Seven steel flaps close the front of a mower deck. They swing back over tall grass and drop again to stop stones. They need something to hang on.

The deck's side walls are 3 mm sheet with inner faces 575 apart. Take the left inner face as datum. The flaps' curled edges have an inside diameter of 8.8 and fill the width from 0.75 to 574.25. Together they weigh 0.85 kg. Holes can be drilled in the walls on the hanging axis, but tools reach it only from outside the walls.

A bent flap must be replaceable in the field with hand tools. Expect wet grass, knocks and vibration from the engine. 400 a year.

A plain round bar does the job, so I saw it from bright 8 mm stock and use the drawn surface as it comes. It leaves 0.8 in the flaps' curls, enough for them to drop freely with some dirt inside.

The bar is 574.5 long, as one of 575, exactly the gap, won't go in between painted walls. The screws draw the walls onto its ends. Each end is tapped M5, 14 deep, for a screw from outside, set in medium thread lock against the engine's vibration. Two screws out, and the bar comes down with its flaps. The round bar would turn with a locked last screw, so first take one screw out, clean it and tighten it again dry; it holds the bar while the other is undone, and comes out last. A longer rod through both walls would need retaining outside the deck.

Sag is small: flaps and bar weigh about 10.5 N, which bends an 8 mm bar on this span by 0.6 mm.

Free-cutting steel 11SMnPb30 suits the two tapped holes, the only machining here. Zinc plating keeps rust from seizing the flaps.

The part in FreeCAD (millimetres):

```python
"""Flap rod, drawn along z about its middle; the left wall's inner face is at z = 287.5."""

import FreeCAD as App
import Part
from FreeCAD import Vector

SIDES = (1, -1)  # left, right
PITCH = {3: 0.5, 4: 0.7, 5: 0.8, 6: 1, 8: 1.25, 10: 1.5, 12: 1.75, 20: 2.5}
DECK_BORE = 575
PLAY = 0.5  # lets the rod in between painted walls; its screws draw them onto its ends
FLAP_ROD_D = 8


def rod(d, a, b):
    """A cylinder from a to b."""
    axis = Vector(*b) - Vector(*a)
    return Part.makeCylinder(d / 2, axis.Length, Vector(*a), axis)


FLAP_ROD_TAP = 14
length = DECK_BORE - PLAY

bar = rod(FLAP_ROD_D, (0, 0, -length / 2), (0, 0, length / 2))
for s in SIDES:
    bar = bar.cut(rod(5, (0, 0, s * length / 2), (0, 0, s * (length / 2 - FLAP_ROD_TAP))))
    bar = bar.cut(rod(5 - PITCH[5], (0, 0, s * length / 2), (0, 0, s * (length / 2 - FLAP_ROD_TAP - 2))))

result = bar
Part.show(result)
```
